Three rubber-covered leads, 5, 4 and 3 mm thick, pass along the roll axis of a glider's battery. They enter through a hollow aluminium journal that turns ±90° while the leads behind it stand still, so they twist and rub at its mouth. Protect them.

The journal's bore is 13 mm and runs 49 mm from its end face to its far end. The end face is 25 mm across, and the 10 mm in front of it are free. The leads are threaded through after your part is in, and it must not creep out. The hull is dry, and there is no load beyond the leads' own pull. Twelve a year.

Side by side the three leads fill a circle of 9 mm. An 11 mm bore leaves them 2 mm to shift as they twist, and about 1 mm of wall inside the journal.

Acetal is smooth and slides well on rubber. Twelve a year don't pay for a mould, so it is turned from rod.

The outside is 13.06 mm, a light press in the 13 mm bore, with a tapered nose to start it. It lines the full 49 mm, so no lead touches the aluminium's far edge. An 18 mm flange, 2 mm thick, stops it on the end face and covers the metal edge where the twisting leads enter. There the mouth flares by 2 mm at 45°. The inner mouth, where the wall is thin, opens by only 0.3 mm.

CAD program (CadQuery, mm):

```python
"""Cable liner. z = 0 is the end of the journal."""

import cadquery as cq

JOURNAL_L = 9
ABUT_L = 2
FLANGE_L = 8
PLUG_L = 30
LINER_D, LINER_BORE, LINER_FLANGE = 13.06, 11, (18, 2)  # pressed into the journal, where the leads twist
LINER_L = JOURNAL_L + ABUT_L + FLANGE_L + PLUG_L


def turned(profile):
    """Half section (r, z) of a round piece."""
    return cq.Workplane("XZ").polyline(profile).close()


r, inner, (flange, thick) = LINER_D / 2, LINER_BORE / 2, LINER_FLANGE
liner = turned([(inner + 0.3, -LINER_L), (r - 0.3, -LINER_L), (r, 1 - LINER_L), (r, 0), (flange / 2, 0), (flange / 2, thick), (inner + thick, thick), (inner, 0),
                (inner, 1 - LINER_L)]).revolve(360, (0, 0, 0), (0, 1, 0))

result = liner
```
